This gear turns the upper half of a one-tonne demolition machine. It hangs on a hydraulic motor's shaft and runs round a fixed toothed ring.

- Ring: 100 external teeth, module 4, pressure angle 20°, 45 mm high. A guard stands at a radius of 282 mm from the ring's centre; four M12 bolts in it reach in to 277 mm, at the height of the gear's lower edge. The motor can be set at whatever centre distance the gear needs.
- Shaft: 25 mm, with an 8 x 7 mm key that bears over 28.5 mm and stands 3 mm into the gear. A shoulder lies above, level with the ring's top; an M8 screw in the shaft's end holds from below.
- The motor gives 275 Nm continuously; the ring must get 1.6 kNm.
- The motor's brake can load the gear with 400 Nm, in shocks.
- Open grease lubrication, some dust.
- 150 a year.

The ratio settles the tooth count: 1,600/275 asks for at least 5.8. Seventeen teeth give 100/17 = 5.88, while 18 give only 5.56. Seventeen is also about the fewest that a 20° tooth takes without undercut.

The pitch circle is 68 mm and the tips reach 76 mm. On a centre distance of 234 mm the tips pass the guard by 10 mm and the ends of its bolts by 5 mm.

At 400 Nm the tooth force is 400/0.034 = 11.8 kN. With a width of 34 mm and a form factor of 0.30, the root sees 11,800/(34 × 4 × 0.30) = 290 MPa. The keyway's flank works harder: 32 kN on 28.5 × 3 mm is about 370 MPa. Both call for hardened 42CrMo4.

The blank is turned and hobbed, the keyway broached, and the bore ground after hardening. Teeth and keyway run straight through, which suits both tools. The teeth are thinned for backlash, since the welded deck can't hold the centres exactly.

The part in CadQuery (millimetres):

```python
"""Pinion."""

import math
import cadquery as cq


def cos(degrees):
    return math.cos(math.radians(degrees))


def sin(degrees):
    return math.sin(math.radians(degrees))


MODULE = 4
PINION_TEETH = 17
BACKLASH = 0.2
PINION_W = 34
SLEW_SHAFT = 25
SLEW_KEY = 8


def gear(teeth, width):
    """Involute spur teeth of 20 degrees, the first on +X."""
    pitch = MODULE * teeth / 2
    base, root, tip = pitch * cos(20), pitch - 1.25 * MODULE, pitch + MODULE
    middle = (base + tip) / 2

    def involute(r):
        return math.tan(math.acos(base / r)) - math.acos(base / r)

    def half(r):
        return math.degrees((math.pi * MODULE / 2 - BACKLASH) / (2 * pitch) + involute(pitch) - involute(max(r, base)))

    def at(r, k, side):
        angle = 360 * k / teeth + side * half(r)
        return (r * cos(angle), r * sin(angle))

    profile = cq.Workplane("XY").moveTo(*at(root, 0, -1))
    for k in range(teeth):
        if k > 0:
            profile = profile.lineTo(*at(root, k, -1))
        profile = (
            profile.lineTo(*at(base, k, -1))
            .threePointArc(at(middle, k, -1), at(tip, k, -1))
            .lineTo(*at(tip, k, 1))
            .threePointArc(at(middle, k, 1), at(base, k, 1))
            .lineTo(*at(root, k, 1))
        )
    return (
        profile.close()
        .extrude(width)
        .edges("|Z")
        .filter(lambda e: math.hypot(e.Center().x, e.Center().y) < root + 0.01)
        .fillet(MODULE / 2)
    )


bore = cq.Workplane("XY").circle(SLEW_SHAFT / 2).extrude(PINION_W)
keyway = cq.Workplane("XY").box(15.8, SLEW_KEY, PINION_W, centered=(False, True, False))  # keyway DIN 6885

result = gear(PINION_TEETH, PINION_W).cut(bore).cut(keyway)
```
